We need 500 end plates a year for the top of a ring magnet that technicians lift off a vacuum gauge and slide back on from above, by hand and in under a minute. Taking the magnet's top face as zero, the plate sits on a ferrite ring of 60 mm outside, ground to 0.1 mm, and 32 mm bore, and a thin aluminium jacket of 61.9 mm bore is rolled in over it at 1 mm height, leaving a 56.5 mm mouth and a rounded inner corner of 1.2 mm radius. It must lead the flux inward to a non-magnetic steel tube 28.9 mm across, while the magnet's other end alone locates the unit on that tube, with 0.1 mm of play on the diameter; it works in room air and is off the gauge during bakes.

The plate carries flux from the ring to the tube and must not catch or bind as the magnet goes on. I turn it from ferritic stainless 430, which is magnetic and resists rust without a coating.

The bore is 29.2 mm. That leaves 0.15 mm of air all round the tube, more play than at the locating end, so the two ends don't fight over the centre. A square step from the magnet's 32 mm bore down to 29.2 mm would catch on the gauge's top edge. A cone at 20° to the axis bridges it in 3.8 mm and leaves about 2 mm of straight bore.

A seat 60.2 mm across and 2 mm deep centres the ring. Outside it, a 61.8 mm rim lies under the jacket's lip, with a 0.75 mm chamfer at the rounded corner. The middle stands up through the mouth as a 54 mm boss, which brings the plate to 6 mm over the magnet.

The part in CadQuery (millimetres):

```python
"""Upper pole plate. A cone from the magnets' bore leads it over the head."""

import math
import cadquery as cq

PLAY = 0.1  # sliding fits, off the shaft
EDGE = 0.3  # edge break
END_D = 29
MAGNET_D = 60
MAGNET_BORE = 32
PLATE_D = 54
PLATE_T = 6
PLATE_EDGE = 0.6
PLATE_RIM_T, PLATE_RIM_EDGE = 1, 0.75  # caught under the jacket's lips
MAGNET_SEAT_D, MAGNET_SEAT_DEPTH = MAGNET_D + 2 * PLAY, 2  # centres a ring on each plate
UPPER_BORE, LEAD_IN_ANGLE = END_D + 2 * PLAY, 20  # the lower plate alone locates the unit
LEAD_IN_L = (MAGNET_BORE - UPPER_BORE) / 2 / math.tan(math.radians(LEAD_IN_ANGLE))
JACKET_D = 63.5
JACKET_WALL = 0.8
JACKET_BORE = JACKET_D - 2 * JACKET_WALL


def half_section(*corners):
    """The sketch of a turned piece, from its corners: (diameter, z) or (diameter, z, chamfer)."""
    points = []
    for i, (d, z, *size) in enumerate(corners):
        corner = cq.Vector(d / 2, z)
        if size:
            for next_d, next_z, *_ in (corners[i - 1], corners[(i + 1) % len(corners)]):
                along = (cq.Vector(next_d / 2, next_z) - corner).normalized()
                points.append(corner + along * size[0])
        else:
            points.append(corner)
    return cq.Workplane("XZ").polyline(points).close()


def pole_plate(*bore):
    """Lies with the magnet's seat on z = 0; `bore` gives the corners of the bore from the outer face inward."""
    rim = JACKET_BORE - PLAY
    return half_section((MAGNET_SEAT_D, 0), (MAGNET_SEAT_D, -MAGNET_SEAT_DEPTH), (rim, -MAGNET_SEAT_DEPTH, EDGE),
                        (rim, PLATE_RIM_T, PLATE_RIM_EDGE), (PLATE_D, PLATE_RIM_T), (PLATE_D, PLATE_T, PLATE_EDGE), *bore)


plate = pole_plate(
    (UPPER_BORE, PLATE_T, EDGE), (UPPER_BORE, LEAD_IN_L), (MAGNET_BORE, 0)
).revolve(360, (0, 0, 0), (0, 1, 0))

result = plate
```
